On the left of a router's base, the front end of a cable-chain track must be tied to the nearest bed bearer, and two coolant hoses need a fixed bulkhead beside it. Measure x outward from the bearer's side face and z up from the bench. The bearer has a slot for M5 nuts at z = 10. The track's end face is square to the bearer and has M5 threads at x = 136 and 156, z = 10; its outer side is at x = 166. The hose unions have M12 threads and 16 mm flanges, and belong outside the track. The moving gantry's side plate and low wheels, with their screws, pass overhead between x = 69 and 110, as low as z = 15, and cables lie above z = 20. Loads are only hose pull and chain drag. One per machine, 60 a year.

A flat strip with one bend does both jobs, so it is laser-cut from 3 mm steel, bent once and powder coated. The bend turns a 30 mm foot onto the bearer, with one 5.5 mm hole on the slot's line.

The long leg is 218 mm and 20 mm high, which keeps it under the cables. It carries two 5.5 mm holes for the track at 136 and 156 mm, then two 12.4 mm holes for the unions at 184 and 206 mm. Their 22 mm pitch leaves 6 mm between the 16 mm flanges.

A straight top edge at 20 mm would strike the gantry, which comes down to 15. The edge is therefore cut down by 8 mm from x = 60 to 120. That leaves 3 mm under the gantry and at least 9 mm at each side. The strip is still 12 mm high there, enough for hose pull.

The part in CadQuery (millimetres):

```python
"""Union plate. x = 0 is the bearer's side face; z = 0 is the strip's mid-height, 10 above the bench."""

import cadquery as cq

CELL = 20
HOLE = {"M3": 3, "M4": 4, "M5": 5, "clear 3": 3.4, "clear 4": 4.5, "clear 5": 5.5, "axle": 5.1, "eccentric": 8, "sunk 4": 4.5, "sunk 5": 5.5, "driver": 14}
PLATE = 6                       # aluminium plates
STEEL = 3                       # steel plates and brackets
BEND_R = 3
FRAME_W = 1200
RAIL_X = FRAME_W / 2 - CELL / 2
BEARER_X = [-500, -165, 165, 500]
BEARING_W = 5
SHIM = 1
STACK = 2 * BEARING_W + SHIM
STANDOFF = 7
GANTRY_IN = RAIL_X + STACK / 2 + STANDOFF
GANTRY_OUT = GANTRY_IN + PLATE
CHAIN_OFF = 47.5                # middle of the chain from the back of its bracket
Y_CHAIN_X = -GANTRY_OUT - CHAIN_OFF
TRACK_CORES = [-CELL / 2, CELL / 2]
UNION_X, UNION_D = [-38, -60], 12                    # bulkhead unions M12 x 1 for the coolant
STAY_REACH = BEARER_X[0] - CELL / 2 - Y_CHAIN_X      # the union plate ties the track's front end to the first bearer
STAY_L, STAY_FOOT, STAY_SCREW = STAY_REACH - UNION_X[-1] + 12, 30, 21
STAY_NOTCH = (60, 120, 8)       # from, to and depth: the gantry plate and its low wheels pass over it
STAY_HOLES = [(STAY_REACH - x, HOLE["clear 5"]) for x in TRACK_CORES] + [(STAY_REACH - x, UNION_D + 0.4) for x in UNION_X]


def bent_strip(along_x, along_y, width):
    """Two legs of steel plate with their outer faces on the axes."""
    return (
        cq.Workplane("XY")
        .polyline([(0, 0), (along_x, 0), (along_x, STEEL), (STEEL, STEEL), (STEEL, along_y), (0, along_y)])
        .close()
        .extrude(width / 2, both=True)
        .edges("|Z").edges(cq.selectors.NearestToPointSelector((STEEL, STEEL, 0)))
        .fillet(BEND_R)
        .edges("|Z").edges(cq.selectors.NearestToPointSelector((0, 0, 0)))
        .fillet(BEND_R + STEEL)
    )


start, end, depth = STAY_NOTCH
plate = bent_strip(STAY_L, STAY_FOOT, CELL)
plate = plate.cut(
    cq.Workplane("XY")
    .box(end - start, STEEL, depth, centered=False)
    .translate((start, 0, CELL / 2 - depth))
)
for x, size in STAY_HOLES:
    plate = plate.cut(cq.Workplane("XZ").center(x, 0).circle(size / 2).extrude(STEEL, both=True))
plate = plate.cut(
    cq.Workplane("YZ").center(STAY_SCREW, 0).circle(HOLE["clear 5"] / 2).extrude(STEEL, both=True)
)

result = plate
```
